We need the body that turns in the fork of a robot's forearm and holds the motor of the last axis. Origin: wrist centre; x along the tool, y along the bend axis.

The fork's gap is 64 mm wide, centred on y = 0. From +y comes the bend gear's output, 45 mm across, with its face at y = 29.8, six M4 threads on a 30 mm circle and a hole for a 5 mm dowel, which is pressed into the body once that is in the fork. From −y comes a hollow trunnion, 45 mm across, with its end at y = −29 and four M3 on 30; the motor's leads leave through it. The motor is 40 mm square and 88 long, runs back from x = 43, and has a lead outlet 5.5 mm high on the −y flank near its rear. At x = 43 sits a 62 mm adapter with eight M3 and two 3 mm dowels on 56. A 62 mm cap with four M3 on 54 closes the rear.

The bend drive peaks at 39 N m, the twist drive at 23. Drinks and wash water reach it. Yearly need: 200.

The motor's length sets the body: faces at x = 43 and −47 leave 2 mm behind it. The cheeks stand at y = ±31, 1 mm clear of each prong.

I cast a cored barrel in A356, about 74 mm across in the middle and 64 at the ends, and mill the four faces. The motor's pocket is 43 mm square and milled from both ends, which leaves cheeks of 9.5 mm. A groove 16 wide and 5 deep in the −y cheek takes the outlet and leads, and a 39 × 13 mm slot leads them into the trunnion.

The gear's six M4 screws can't be driven from the gear's side. Their heads sit inside the +y cheek, and a driver reaches them through 8 mm holes in the opposite cheek before the motor goes in. The seats are deep enough to leave the motor 0.5 mm of room. Shallow round pilots, 1.2 and 2 mm deep, centre gear and trunnion. The body is tumbled and painted.

CAD program (build123d, mm):

```python
"""Wrist body."""

import functools
import math
from collections import namedtuple
from build123d import *

FOREARM_LENGTH = 430
FIT = 0.04  # play of a pilot or a bonded seat; it comes off the shaft, unless that is a bought ring
PITCH = {3: 0.5, 4: 0.7, 5: 0.8, 12: 1.75}
CLEAR = {3: 3.4, 4: 4.5, 5: 5.5}
SINK = {3: 6, 4: 8, 5: 9.5}
OVERRUN = 8  # a skin runs this far past the face that is cut on it
LINK_DOWEL = (5, 12, 7)
NOSE_DOWEL = (3, 8, 5)
FORK_GAP = 64
FORK_FLOOR = 45
BEND_NOSE = (58, 5.5)
BEND_OUTPUT = 45
BEND_OUTPUT_PCD = 30
BEND_PILOT = 1.2
TWIST_PCD = 56
TRUNNION_PILOT = 2
TRUNNION_BORE = 39
WRIST_NOSE, WRIST_TAIL, WRIST_END_R, WRIST_R, WRIST_CHEEK, WRIST_BOSS = 43, -47, 32, 38, 31, 54
WRIST_POCKET = (43, 6)
WRIST_GROOVE = (16, 5)
WRIST_CAP_PCD = 54
WRIST_SCREW_SEAT = 24.5
LEAD_SLOT = 13


def frame(origin, x, z):
    return Plane(origin, x_dir=x, z_dir=z).location


def level(z):
    """A face at z that looks up."""
    return Pos(0, 0, z)


def under(z):
    """A face at z that looks down."""
    return Pos(0, 0, z) * Rot(180, 0, 0)


def polar(r, angle):
    return r * math.cos(math.radians(angle)), r * math.sin(math.radians(angle))


def ring(pcd, n, start=0):
    return [polar(pcd / 2, start + 360 * k / n) for k in range(n)]


BELT_SIDE, WIRE_SIDE = (frame((FOREARM_LENGTH, side * FORK_FLOOR, 0), (-1, 0, 0), (0, side, 0)) for side in (1, -1))
PRONG = FORK_FLOOR - FORK_GAP / 2
J6_AXIS = frame((0, 0, 0), (0, 0, 1), (1, 0, 0))
NOSE_FACE, TAIL_FACE = J6_AXIS * level(WRIST_NOSE), J6_AXIS * under(WRIST_TAIL)
DRIVE_CHEEK, IDLE_CHEEK = (frame((0, side * WRIST_CHEEK, 0), (-1, 0, 0), (0, side, 0)) for side in (1, -1))
BEND_SEAT = BELT_SIDE * level(BEND_NOSE[1] - PRONG)
BEND_FACE = WRIST_CHEEK - BEND_PILOT - BEND_SEAT.position.Y
Holes = namedtuple("Holes", "face spots d depth kind blind sink pitch", defaults=("drill", False, None, None))


def clear(face, spots, m, depth, sunk=0):
    return Holes(face, spots, CLEAR[m], depth, sink=(SINK[m], sunk) if sunk else None)


def tapped(face, spots, m, depth, blind=False, pitch=None):
    return Holes(face, spots, m, depth, "tap", blind, pitch=pitch or PITCH[m])


def reamed(face, spots, d, depth, blind=False):
    return Holes(face, spots, d, depth, "ream", blind)


def dowel_seat(face, spots, dowel):
    return reamed(face, spots, dowel[0], dowel[2], blind=True)


def dowel_socket(face, spots, dowel, play):
    """The hole that a dowel's free end slides into."""
    return reamed(face, spots, dowel[0] + play, dowel[1] - dowel[2] + 1, blind=True)


def pilot(holes):
    """Diameter and depth of the drill that goes before a tap or reamer."""
    if holes.kind == "tap":
        return round(holes.d - holes.pitch, 2), holes.depth + 3 * holes.pitch
    return (round(holes.d - 0.2, 1), holes.depth + 1) if holes.kind == "ream" else (holes.d, holes.depth)


def outline(points, plane=Plane.XY):
    """A face through points; a third number rounds that corner, or chamfers it if it is negative."""
    with BuildSketch(plane) as sketch:
        Polygon(*[p[:2] for p in points], align=None)
        for u, v, size in (p for p in points if len(p) == 3):
            corner = sketch.vertices().sort_by_distance((u, v, 0))[0]
            fillet(corner, size) if size > 0 else chamfer(corner, -size)
    return sketch.sketch


def disc(d):
    with BuildSketch() as sketch:
        Circle(d / 2)
    return sketch.sketch


def oblong(wide, high, r=None):
    """A rectangle with round corners, or with round ends."""
    with BuildSketch() as sketch:
        RectangleRounded(wide, high, r) if r else SlotOverall(wide, high)
    return sketch.sketch


def spin(profile, at=Location(), mode=Mode.ADD):
    """Revolves a profile of (radius, z) about the z of a frame."""
    revolve(at * outline(profile, Plane.XZ), Axis(at.position, at.z_axis.direction), mode=mode)


def prism(sketch, z0, z1, at=Location(), mode=Mode.ADD):
    """Extrudes a sketch from z0 to z1 of a frame."""
    extrude(at * level(z0) * sketch, amount=z1 - z0, dir=at.z_axis.direction, mode=mode)


def pocket(sketch, z0, z1, at=Location()):
    prism(sketch, z0, z1, at, Mode.SUBTRACT)


def drill(*patterns):
    """Cuts patterns of holes into the part that is being built."""
    for holes in patterns:
        r, (core, deep) = holes.d / 2, pilot(holes)
        mouth = [(0, holes.sink[1]), (holes.sink[0] / 2, holes.sink[1]), (holes.sink[0] / 2, 0)] if holes.sink else [(0, 0)]
        floor = [(core / 2, -holes.depth), (core / 2, -deep), (0, -deep - 0.18 * core)] if holes.blind else [(0, -holes.depth)]
        with BuildPart(mode=Mode.PRIVATE) as bit:
            spin([*mouth, (r, 0), (r, -holes.depth), *floor])
        add([holes.face * Pos(x, y) * bit.part for x, y in holes.spots], mode=Mode.SUBTRACT)


BEND_THREADS = tapped(under(BEND_FACE), ring(BEND_OUTPUT_PCD, 6, 30), 4, 9)
BEND_DOWEL = dowel_socket(under(BEND_FACE), ring(BEND_OUTPUT_PCD, 1), LINK_DOWEL, FIT / 2)
TWIST_SPOTS, TWIST_DOWELS = ring(TWIST_PCD, 8, 22.5), ring(TWIST_PCD, 2)
TRUNNION_SPOTS = [polar(BEND_OUTPUT_PCD / 2, angle) for angle in (60, 120, 240, 300)]
TAIL_SPOTS = ring(WRIST_CAP_PCD, 4, 22.5)
NOSE_HOLES = [tapped(NOSE_FACE, TWIST_SPOTS, 3, 7.5, blind=True), dowel_seat(NOSE_FACE, TWIST_DOWELS, NOSE_DOWEL)]
TAIL_HOLES = tapped(TAIL_FACE, TAIL_SPOTS, 3, 7.5, blind=True)
CHEEK_HOLES = clear(IDLE_CHEEK * level(-WRIST_CHEEK - WRIST_SCREW_SEAT), BEND_THREADS.spots, 4, WRIST_CHEEK - WRIST_SCREW_SEAT, sunk=WRIST_CHEEK + WRIST_SCREW_SEAT)
CHEEK_WALL = WRIST_CHEEK - WRIST_POCKET[0] / 2
CHEEK_DOWEL = reamed(DRIVE_CHEEK, BEND_DOWEL.spots, LINK_DOWEL[0], CHEEK_WALL)
CHEEK_THREADS = tapped(IDLE_CHEEK * level(-TRUNNION_PILOT), TRUNNION_SPOTS, 3, CHEEK_WALL - TRUNNION_PILOT)


@functools.cache
def wrist_skin():
    """A barrel about the tool axis, widest at the bend axis."""
    nose, tail = WRIST_NOSE + OVERRUN, WRIST_TAIL - OVERRUN
    with BuildPart() as skin:
        spin([(0, tail), (WRIST_END_R - 1, tail), (WRIST_R + 1, 0, 160), (WRIST_END_R - 1, nose), (0, nose)], J6_AXIS * Rot(0, 0, 90))
        prism(disc(WRIST_BOSS), -2 * WRIST_CHEEK - OVERRUN, OVERRUN, DRIVE_CHEEK)
    return skin.part


def lead_groove():
    wide, deep = WRIST_GROOVE
    return Pos(0, (WRIST_POCKET[0] - wide) / 2 + deep) * oblong(wide, wide, 5.5)


def wrist_pocket():
    """Milled room for the last axis's motor, with a groove for its outlet and leads."""
    with BuildSketch() as sketch:
        RectangleRounded(WRIST_POCKET[0], *WRIST_POCKET)
        add(lead_groove())
    return sketch.sketch


def lead_slot():
    return oblong(TRUNNION_BORE, LEAD_SLOT)


with BuildPart() as wrist:
    add(wrist_skin())
    for face in (NOSE_FACE, TAIL_FACE, DRIVE_CHEEK, IDLE_CHEEK):
        split(bisect_by=Plane(face), keep=Keep.BOTTOM)
    pocket(wrist_pocket(), WRIST_TAIL, WRIST_NOSE, J6_AXIS)
    pocket(disc(BEND_OUTPUT), -BEND_PILOT, 0, DRIVE_CHEEK)
    pocket(disc(BEND_OUTPUT), -TRUNNION_PILOT, 0, IDLE_CHEEK)
    pocket(lead_slot(), -CHEEK_WALL, 0, IDLE_CHEEK)
    drill(*NOSE_HOLES, TAIL_HOLES, CHEEK_HOLES, CHEEK_DOWEL, CHEEK_THREADS)

result = wrist.part
```
